This box keeps a pool robot's battery and motors dry at 2 m depth (0.2 bar). Origin: front axle, middle; x across, y back, z up, mm.

- Chassis floor at z −67, sides at |x| 148. Six 3.5 screws come from below: (±112, 40), (±112, 128), (±72, 72). They lift up to 200 N in all.
- Two gearmotors, 42 across, enter from the sides at y 103, z 0. Their 60 mm square plates seat at |x| 131 on a 46 × 1.5 O-ring; housing screws at ±23, ends at |x| 137. Peak torque 3 N m.
- Battery 168 × 38 × 68, centre y 52, base z −45; its clamp's screws at (±97, 52), seat z −44.
- Pump motor, 45 across, hangs from the lid at y 108 down to z −44.
- Two M4 charging studs at (±21, 53), 12 mm hexagon heads outside, seat z −58.2. The charging tray's contact block reaches them through an opening in the chassis floor, 82 × 26, centred at (0, 53).
- Floor rollers with axles at z −66.5, at (±105, 62) and (±105, 108), must be held down. Each turns in a slot 8.6 × 18 through the chassis floor. These slots and the studs' opening must be closed off from the room round the box, so that the pump draws only through the dirt basket.

The lid joint is at z 50. 20,000 a year.

Outside pressure, screws and knocks call for a tough, stiff plastic: PC-ABS, injection moulded, with a slide for each motor port.

The box is 252 × 116 mm with 3 mm walls. As a clamped strip 110 mm wide, its floor sees 0.5 × 0.02 × (110/3)² = 13 MPa, against a yield near 55.

A flange 13 mm wide carries 14 lid screws outside the seal. The gasket groove is 2.3 mm deep, so a 3 mm cord is squeezed by 23%.

Each port has a flat face with an O-ring groove 1.15 mm deep. Four bosses pass through the motor plate to the housing; 3 N m puts about 23 N on each.

Six feet stand on the chassis floor, so lifting loads each screw with 33 N on average. Hexagon collars hold the stud heads while their nuts are tightened. Short ribs underneath trap the rollers' axles, and skirts reach down to the chassis floor round the studs and rollers.

The part in build123d (millimetres):

```python
"""Motor box."""

import math
from build123d import *

DRAFT = 0.75
BOSS = 7
PILOT = 2.8
WHEELBASE = 206
PINION_Y = WHEELBASE / 2
FLOOR_Z = -70
FLOOR_T = 3
ROLLERS = [(x, y) for x in (-105, 105) for y in (62, 108)]
ROLLER_Z = -66.5
FEET = [(x, y) for x in (-112, 112) for y in (40, 128)] + [(x, 72) for x in (-72, 72)]
BOX_X, BOX_Y, BOX_Z, BOX_WALL, BOX_R = 126, (24, 140), (-57, 50), 3, 12
FLANGE_SCREWS = [(side * x, y) for side in (1, -1) for x, y in [(x, y) for x in (26, 78) for y in (BOX_Y[0] - 8, BOX_Y[1] + 8)] + [(BOX_X + 8, 69), (BOX_X + 2, BOX_Y[0] - 2), (BOX_X + 2, BOX_Y[1] + 2)]]
MOTOR_X = 131
PORT_X = 137
PORT_SCREW = 23
PORT_R, PORT_BORE_R, PORT_GROOVE = 26, 21.8, (22.9, 25, 1.15)  # the groove's radii and depth, for an O-ring 46 x 1.5
STUD_X, STUD_Y, STUD, STUD_Z = 21, 53, (12, 2.5, 12), BOX_Z[0] - 1.2  # head across flats and high, length of the M4 shank; the head's seat
WINDOW = (41, 13)  # half sizes of the floor's opening for the tray's contact block
BATTERY_Y = 52
BATTERY_Z = -45
CLAMP_SCREWS = [(x, BATTERY_Y) for x in (-97, 97)]


def cut(*solids):
    add([s for item in solids for s in (item if isinstance(item, list) else [item])], mode=Mode.SUBTRACT)


def both(*solids):
    """The solids and their mirror images on the other side."""
    return [*solids, *(s.mirror(Plane.YZ) for s in solids)]


def slope(height, angle=DRAFT):
    return abs(height) * math.tan(math.radians(angle))


def polar(r, angle):
    return r * math.cos(math.radians(angle)), r * math.sin(math.radians(angle))


def axle(y, z, side=1, angle=0):
    """The place of a piece that turns about x: its z points outward."""
    return Plane((0, y, z), x_dir=(0, *polar(1, angle)), z_dir=(side, 0, 0)).location


def sketch(points):
    return Face(Wire.make_polygon(points))


def section(profile):
    """A half section (radius, z), to be revolved about z."""
    return sketch([(r, 0, z) for r, z in profile])


def turned(profile):
    return Solid.revolve(section(profile), 360, Axis.Z)


def pin(d, z0, z1, x=0, y=0):
    return Solid.make_cylinder(d / 2, abs(z1 - z0), Plane((x, y, min(z0, z1))))


def post(d, root, tip, x=0, y=0, draft=DRAFT):
    """A drafted round post, d across at its tip."""
    return Solid.make_cone(d / 2 + slope(tip - root, draft), d / 2, abs(tip - root), Plane((x, y, root), z_dir=(0, 0, tip - root)))


def pilot(mouth, floor, x=0, y=0, d=PILOT):
    """The cored hole for a thread-forming screw, d across at its mouth."""
    return post(d - 2 * slope(floor - mouth, 0.55), mouth, floor, x, y, 0.55)


def drafted(face, root, tip, draft=DRAFT):
    """An anticlockwise sketch of lines and arcs, set at the height root and narrowing toward tip."""
    solid = Solid.extrude_taper(face, (0, 0, abs(tip - root)), draft) if draft else Solid.extrude(face, (0, 0, abs(tip - root)))
    return Pos(0, 0, root) * (solid if tip > root else solid.mirror(Plane.XY))


def rounded(points, r):
    area = sum(a[0] * b[1] - b[0] * a[1] for a, b in zip(points, points[1:] + points[:1]))
    face = sketch(points if area > 0 else points[::-1])
    return face.fillet_2d(r, face.vertices()) if r else face


def pad(x0, x1, y0, y1, root, tip, r=0, draft=DRAFT):
    """A drafted block with round corners, of these sizes at its root."""
    return drafted(rounded([(x0, y0), (x1, y0), (x1, y1), (x0, y1)], r), root, tip, draft)


def rib(x0, y0, x1, y1, root, tip, t=1.5):
    """A drafted rib between two points, t thick at its tip."""
    half = t / 2 + slope(tip - root)
    return Pos(x0, y0) * Rot(0, 0, math.degrees(math.atan2(y1 - y0, x1 - x0))) * pad(0, math.hypot(x1 - x0, y1 - y0), -half, half, root, tip)


def hexagon(flats, z0, z1, draft=0):
    return drafted(rounded([polar(flats / math.sqrt(3), 60 * k) for k in range(6)], 0), z0, z1, draft)


FLANGE_Z = BOX_Z[1] - 5.3
GROOVE_Z = BOX_Z[1] - 2.3
PORT_SCREWS = [(u, v) for u in (-PORT_SCREW, PORT_SCREW) for v in (-PORT_SCREW, PORT_SCREW)]
CLAMP_FOOT = BATTERY_Z + 1


def box_plan(grow, root, tip, draft=DRAFT):
    return pad(-BOX_X - grow, BOX_X + grow, BOX_Y[0] - grow, BOX_Y[1] + grow, root, tip, BOX_R + grow, draft)


def skirt(x, y, u, v):
    """A wall from the box down to the chassis, which closes an opening in its floor."""
    bottom, floor = BOX_Z[0], FLOOR_Z + FLOOR_T
    return pad(x - u - 2, x + u + 2, y - v - 2, y + v + 2, bottom + 1, floor, 4).cut(pad(x - u, x + u, y - v, y + v, floor, bottom + 1, 2))


def port_groove(face, way):
    inner, outer, depth = PORT_GROOVE
    return turned([(inner, face), (outer, face), (outer, face + way * depth), (inner, face + way * depth)])


def port_bore():
    return post(2 * PORT_BORE_R - 0.4, MOTOR_X, BOX_X - 8)


(bottom, top), floor, port = BOX_Z, BOX_Z[0] + BOX_WALL, axle(PINION_Y, 0)
with BuildPart() as box:
    add([box_plan(0, top, bottom), box_plan(13, GROOVE_Z, FLANGE_Z), box_plan(3.9, GROOVE_Z, top)])
    add([post(7.6, GROOVE_Z - 1, z, x, y) for x, y in FLANGE_SCREWS for z in (top, top - 13)])
    add(both(port * post(2 * PORT_R, BOX_X - 4, MOTOR_X), *[port * s for u, v in PORT_SCREWS for s in (post(BOSS, BOX_X - 5, PORT_X, u, v), rib(0.78 * u, 0.78 * v, u, v, BOX_X - 4, MOTOR_X, 2.5))]))
    add(both(post(STUD[0] + 6, bottom + 1, STUD_Z - 2, STUD_X, STUD_Y).cut(Pos(STUD_X, STUD_Y) * hexagon(STUD[0] + 0.3, STUD_Z - 2, STUD_Z))))  # collars hold the studs' heads while their nuts are tightened
    add([post(BOSS, bottom + 1, FLOOR_Z + FLOOR_T, x, y) for x, y in FEET])
    add([rib(x + dx, y - 11, x + dx, y + 11, bottom + 1, ROLLER_Z + 2.2) for x, y in ROLLERS for dx in (-8, 8)])  # saddles over the rollers' axles
    add([skirt(0, STUD_Y, WINDOW[0] + 1, WINDOW[1] + 1), *[skirt(x, y, 12, 10) for x, y in ROLLERS]])
    cut(box_plan(-BOX_WALL, top, floor), box_plan(2.4, top, GROOVE_Z).cut(box_plan(-1.5, GROOVE_Z, top)))
    add([post(BOSS, floor - 1, CLAMP_FOOT, x, y) for x, y in CLAMP_SCREWS] + both(*[rib(x, 31, x, 73, floor - 1, BATTERY_Z) for x in (40, 76)]))
    cut(both(port * port_bore(), port * port_groove(MOTOR_X, -1), *[port * pilot(PORT_X, BOX_X, u, v) for u, v in PORT_SCREWS]))
    cut([pilot(top, top - 11, x, y) for x, y in FLANGE_SCREWS], [pilot(FLOOR_Z + FLOOR_T, bottom + 0.6, x, y) for x, y in FEET], [pilot(CLAMP_FOOT, floor - 1, x, y) for x, y in CLAMP_SCREWS])
    cut(both(pin(4.2, STUD_Z, floor, STUD_X, STUD_Y), pin(7.8, STUD_Z, STUD_Z + 1.15, STUD_X, STUD_Y)))

result = box.part
```
